- Worn on the middle bone of the index finger, this piece passes a cord's opening pull to the finger in a hand-training orthosis.
- The finger is 19 mm wide at its last joint, which the piece has to slip over. It must come off at once by hand.
- The middle joint lies 20 mm behind the piece's centre and must bend freely.
- A 0.5 mm braided cord comes from above the back of the finger, near the piece's front end, and is knotted on. As the finger closes, the pull swings round, until with the finger fully bent it runs nearly along the middle bone, toward the middle joint.
- Pull: 0.6 N with the hand open, up to 9 N as the finger closes in training, 25 N at worst.
- Bare skin, indoors.
- 50 a year, each to the wearer's size.

A plain sleeve does the job once its rear rim is hollowed on the finger's underside: nothing to unfasten, and an open finger pulls straight out. The 20 mm bore gives 1 mm over the last joint. At 19 mm long, the sleeve ends 10.5 mm short of the middle joint with the hand open. With the hand open, the finger's underside carries only 0.6 N. At 9 N the finger is bent, and the cord draws the sleeve back along it until the rear rim bears on the flesh at the middle joint. If half of that 2 mm rim bears, the skin sees 9 / (π × 11 × 2) = 0.13 MPa, and 0.36 MPa at 25 N. This is the sleeve's weak spot: the skin there is to be looked at after the first short training, and a red mark that lasts over 20 minutes calls for a wider, softer rim before the piece is worn again.

As drawn, the sleeve also fails to let the middle joint bend freely. In full bend the finger's underside folds to about 10 mm ahead of the joint, half the finger's thickness, so a sleeve drawn back by more than 10.5 - 10 = 0.5 mm pinches the fold. The rear rim must be hollowed 6 mm deep on the underside, which makes that 6.5 mm. The other half of the rim still bears on the back and sides of the joint, and the hollow, on top in printing, needs no support.

It is filament-printed in PLA, as every wearer needs another size. It stands on its front rim with the lug flush with that rim, so neither needs support. The wall is 2 mm, and the bore's edges are chamfered for the skin.

The cord ties through a 2.5 mm hole in a round lug, 12 mm across and 8 mm long. About 2.4 mm of plastic lies over the hole. At 25 N the two shear planes see 25 / (2 × 2.4 × 8) = 0.7 MPa. The lug's rear edge is rounded and blended into the sleeve.

The model, in CadQuery:

```python
"""Index ring."""

import cadquery as cq

EDGE = 0.4
RINGS = {"index": (20, 19), "middle": (21, 19), "ring": (18.5, 19), "little": (16.5, 17), "thumb": (21.5, 17)}  # bore, which slips over the digit's last joint, and length
RING_WALL = 2
LUG_D, LUG_LENGTH, LUG_HOLE, LUG_EDGE_R = 12, 8, 2.5, 1.5
LUG_BLEND_R = 1.2  # into the sleeve
LUG_EYE = 2.3  # its hole above the sleeve's skin, on which the lug is centred
STANDING = (True, True, False)


def ring(bore, length):
    """A sleeve standing on its front rim, with the cord's lug flush with that rim."""
    outer = bore / 2 + RING_WALL
    lug = (
        cq.Workplane("XY", origin=(0, outer, 0))
        .cylinder(LUG_LENGTH, LUG_D / 2, centered=STANDING)
        .faces(">Z").edges().fillet(LUG_EDGE_R)
    )
    seam = cq.selectors.BoxSelector((-LUG_D, outer - 2, EDGE), (LUG_D, outer - 0.1, LUG_LENGTH + 1))
    sleeve = (
        lug.union(cq.Workplane("XY").cylinder(length, outer, centered=STANDING))
        .edges(seam).fillet(LUG_BLEND_R)
        .faces(">Z").edges().chamfer(EDGE)
        .cut(cq.Workplane("XY").circle(bore / 2).extrude(length))
    )
    sleeve = (
        sleeve.edges("%CIRCLE")
        .filter(lambda e: abs(e.radius() - bore / 2) < 1e-4)
        .chamfer(EDGE)
    )
    eye = cq.Workplane("XY").center(0, outer + LUG_EYE).circle(LUG_HOLE / 2).extrude(length)
    return sleeve.cut(eye)


result = ring(*RINGS["index"])
```
